A tall cabinet door is held open by a flat stay. We need the piece that joins the stay's pivot to the inside of the door.

Datum: the pivot's axis, which is vertical, 16 mm behind the door's inner face. Heights are from the face that the pivot screw's shoulder seats against, from below.

- Pivot: a shoulder screw, 8 mm shoulder, M6 thread upward, with a 10 mm locknut on top. The stay pulls on it 3.6 below the seat.
- The door has two M6 weld studs, 19 mm either side of the axis and 18 up. Each has a weld flange 7.5 across and 0.8 high.
- It also has two holes for M6 screws, 93 and 131 from the axis toward the hinge, 40 up.
- Worst load, with the door fully open and pushed: 440 N away from the door and 400 N toward the hinge.

Indoor use, 150 a year.

The load acts at a pivot that stands off the door, so an angle is the natural form: one leaf flat on the door, one horizontal leg for the pivot. Both load components run close to the plane of that leg, so it bends little. It is 3 mm mild steel, laser cut, bent once and zinc plated.

The leaf is 170 mm long and 50 high, and reaches from the studs by the pivot to the two screws nearer the hinge. The studs take most of the pull. The leaf bends at their height, 21.6 mm above the stay: 440 N × 21.6 mm = 9.5 N·m. Over a 58 mm width less two 9 mm holes that is about 160 MPa, two thirds of the steel's yield.

The stud holes are 9 mm, not 6.6, so that the leaf lies flat over the weld flanges. The leg is 25 mm deep, which leaves 9 mm of metal beyond the pivot hole's centre.

The part in FreeCAD (millimetres):

```python
"""Door stay bracket. Reaches from its screws to two weld studs, so that the stay pulls well away from the hinge.

The door's inner face is z = 0; the pivot's axis is at x = 0, and x runs toward the hinge.
y is the height above the two screws, so the face that the pivot screw's shoulder seats against is y = -40.
"""

import math

import FreeCAD as App
import Part
from FreeCAD import Vector

SHEET, BEND = 3, 3
STAY_Y = -352
STAY_SCREWS = 38
STAY_DROP = 40
STAY_REACH = 16
STAY_DOOR_Y = -240
STAY_STUD_DROP = 22
BRACKET_EDGE = 10  # from a bracket's hole to its edge
CLEAR = {3: 3.4, 4: 4.5, 5: 5.5, 6: 6.6, 8: 9, 12: 13.5}


def pair(centres, spacing):
    """Two places side by side about each centre."""
    return [(u + side * spacing / 2, v) for u, v in centres for side in (-1, 1)]


def bent(points, thickness, radius):
    """Section of a bent strip: its middle line runs through points, radius is the inner one."""
    start, corner, end = points
    u = (start - corner).normalize()
    v = (end - corner).normalize()
    middle = radius + thickness / 2
    centre = corner + (u + v) * middle

    def side(r):
        """Points along the side that bends at radius r: start, arc's start, middle and end, end."""
        return (
            start + v * (middle - r),
            centre - v * r,
            centre - (u + v) * (r / math.sqrt(2)),
            centre - u * r,
            end + u * (middle - r),
        )

    a, b, c, d, e = side(radius)
    f, g, h, i, j = side(radius + thickness)
    outline = [
        Part.LineSegment(a, b),
        Part.Arc(b, c, d),
        Part.LineSegment(d, e),
        Part.LineSegment(e, j),
        Part.LineSegment(j, i),
        Part.Arc(i, h, g),
        Part.LineSegment(g, f),
        Part.LineSegment(f, a),
    ]
    return Part.Face(Part.Wire([curve.toShape() for curve in outline]))


def holes(places, diameter):
    """Drills for the sheet on the face z = 0."""
    return [Part.makeCylinder(diameter / 2, SHEET, Vector(x, y, 0)) for x, y in places]


def stay_angle(screws_at):
    """An angle screwed to the face z = 0, with the stay's pivot in its lower leg at x = 0."""
    low, end = -STAY_DROP + SHEET / 2, STAY_SCREWS / 2 + BRACKET_EDGE
    points = [
        Vector(-end, BRACKET_EDGE, SHEET / 2),
        Vector(-end, low, SHEET / 2),
        Vector(-end, low, STAY_REACH + BRACKET_EDGE - 1),
    ]
    angle = bent(points, SHEET, BEND).extrude(Vector(screws_at + 2 * end, 0, 0))
    screws = holes(pair([(screws_at, 0)], STAY_SCREWS), CLEAR[6])
    pivot = Part.makeCylinder(CLEAR[6] / 2, SHEET, Vector(0, -STAY_DROP, STAY_REACH), Vector(0, 1, 0))
    return angle.cut(screws + [pivot])


bracket = stay_angle(STAY_DOOR_Y - STAY_Y)
bracket = bracket.cut(holes(pair([(0, -STAY_STUD_DROP)], STAY_SCREWS), CLEAR[8]))  # clears the stud's flange

result = bracket
Part.show(result)
```
